Lower bearing for a servo's output shaft. Take the top of the aluminium deck as height 0. The deck has a 2.5 mm hole there and is 1.4 thick, with a sensor directly beneath. The hardened shaft is 1.49 across, turns at up to 219 rpm and presses sideways with as much as 70 N at stall.

A gear runs free on the same shaft. Its underside is at 1.6, with a socket 2.4 across and 0.4 deep. The bush must carry the gear at the socket's roof, and hold it central during assembly, before the shaft is in. A 50 N push on the shaft comes down through that gear.

Another wheel, 3.07 in radius, turns about an axis 4.4 away, between heights 0.8 and 1.4. Grease is applied at assembly. 10,000 a year.

Brass runs well against a hardened, greased shaft, and C360 turns cleanly in one chucking, so thrust face, neck and bore come out true to each other.

The shank is 2.52 across, a 0.02 press in the deck, and 1.3 long, so it stays off the sensor. Pressing squeezes the bore along the shank. There it is opened to 1.6, up to 0.3 above the deck, and the shaft runs only in the upper 1.7, sized to 1.5. At 70 N that is about 29 MPa.

A flange, 3.2 × 0.5, spreads the downward push on the deck and stays 0.3 under the passing wheel. Above it the wheel comes within 1.33 of the axis, so the neck is 2.3 across and clears it by 0.18. The neck rises to 2.0, enters the socket with 0.1 of play and carries the gear on its end face. That face has about 1.3 mm², so 50 N makes 38 MPa.

CAD program (CadQuery, mm):

```python
"""Bush. Lower bearing of the output gear; its neck centres the third gear and carries it. z = 0 under the flange"""

import cadquery as cq

EDGE_BREAK = 0.1
DECK = 12.5
FACES = [0.5, 0.6, 0.8, 1.4, 2.6]  # widths of the five wheels
WHEEL_GAP = 0.2
WASHER_T = 0.1
WHEEL_Z = [DECK + WASHER_T + sum(FACES[:k]) + k * WHEEL_GAP for k in range(5)]  # their undersides
BUSH_BORE = 1.5
BORE_LEAD = 0.08
BUSH_SEAT, BUSH_GRIP, BUSH_SEAT_L = 2.5, 0.02, 1.3
BUSH_FLANGE_D, BUSH_FLANGE_T, BUSH_NECK_D = 3.2, 0.5, 2.3
BUSH_RELIEF_D, BUSH_RELIEF_TOP = 1.6, 0.3  # the press closes the bore along the seat, so it is relieved there and the shaft runs above
PILOT_H = 0.4

INNER_RIM, OUTER_RIM = cq.selectors.RadiusNthSelector(0), cq.selectors.RadiusNthSelector(-1)

bore, seat, flange, neck = BUSH_BORE / 2, (BUSH_SEAT + BUSH_GRIP) / 2, BUSH_FLANGE_D / 2, BUSH_NECK_D / 2
top, relief = WHEEL_Z[2] + PILOT_H - DECK, BUSH_RELIEF_D / 2
bush = (
    cq.Workplane("XZ")
    .polyline([(relief, -BUSH_SEAT_L), (seat, -BUSH_SEAT_L), (seat, 0), (flange, 0), (flange, BUSH_FLANGE_T),
               (neck, BUSH_FLANGE_T), (neck, top), (bore, top), (bore, BUSH_RELIEF_TOP), (relief, BUSH_RELIEF_TOP)])
    .close()
    .revolve(360, (0, 0, 0), (0, 1, 0))
    .faces("<Z").edges(OUTER_RIM).chamfer(EDGE_BREAK)
    .faces(">Z").edges(OUTER_RIM).chamfer(EDGE_BREAK)
    .faces(">Z").edges(INNER_RIM).chamfer(BORE_LEAD)
)

result = bush
```
